Two thin bearings, 110 × 126 × 8 mm, carry a hollow gear sleeve in a robot's wrist. This part holds their inner rings apart. Taking the rear bearing's front face as zero, the front bearing begins at 56 mm. The sleeve's seat is 110.02 mm in diameter, and the inner rings are 115.6 mm across. Another spacer, with a 120.5 mm bore, stands between the outer rings; the two lengths must match so that clamping does not load the balls. Up to 32 kN may clamp the inner stack; a shim squeezes the outer one by 0.02 mm. The space is greased and warm, and the part turns with the sleeve. 400 pieces a year are wanted.

Equal length matters more than any other size here. The spacer is a plain ring turned from 6061-T6 tube, and its ends are ground in one pass with those of the outer spacer, so any error in the 56 mm is the same in both.

The bore is 110.2 mm. It slides over the seat with 0.09 mm each side and leaves the centring to the bearings. The outside is 115.5 mm, just under the inner rings, so the ends, less their chamfers, bear on 1.65 mm of the 2.8 mm wide ring face and stay 2.5 mm clear of the outer spacer.

That wall of 2.65 mm has an area of 939 mm². At 32 kN the stress is 34 MPa. At the ends, where the 0.5 mm chamfers leave 585 mm², it is 55 MPa. Both are low for this alloy. The ring shortens by about 0.028 mm under that force. The outer spacer gives only some 0.013 mm, as its housing and screws take most of the rest of the 0.02 mm. Ground to one length, the two would therefore differ by about 0.015 mm at 32 kN, and the balls would be loaded: the pair would miss its chief need. A fixed cut off one spacer is no cure, as a lightly clamped inner stack errs the other way, by up to 0.013 mm. The inner squeeze must be set instead. The gear that clamps this stack stops on the sleeve's end, so the designer of the shim under it is asked to have that shim ground 0.02 mm over its gap, like the outer one. Some 14 kN then passes this ring and shortens it by about 0.012 mm, within about 0.001 mm of the outer spacer. Whether the bearings then turn as freely clamped as loose has to be checked when they are fitted. Until the shim is so ground, the 0.015 mm at 32 kN stands, and the pair misses its chief need.

The model, in CadQuery:

```python
"""Bend spacer. z runs forward along the sleeve's axis; the rear bearing's front face, zero in the brief, lies at z = 66."""

import cadquery as cq

LEAD_IN = 0.5
BEND_BEARING = (110, 126, 8)
BEND_SLEEVE_BEARINGS_Z = (58, 122)

BEND_SPACER_Z = BEND_SLEEVE_BEARINGS_Z[0] + BEND_BEARING[2], BEND_SLEEVE_BEARINGS_Z[1]
INNER_SPACER = (BEND_BEARING[0] + 5.5, BEND_BEARING[0] + 0.2)


def bend_spacer(diameters, stock=0.0):
    outside, inside = diameters
    return (
        cq.Workplane("XY", origin=(0, 0, BEND_SPACER_Z[0]))
        .circle(outside / 2)
        .circle(inside / 2)
        .extrude(BEND_SPACER_Z[1] + stock - BEND_SPACER_Z[0])
        .faces("<Z or >Z")
        .edges()
        .chamfer(LEAD_IN)
    )


diameters = INNER_SPACER

result = bend_spacer(diameters)
```
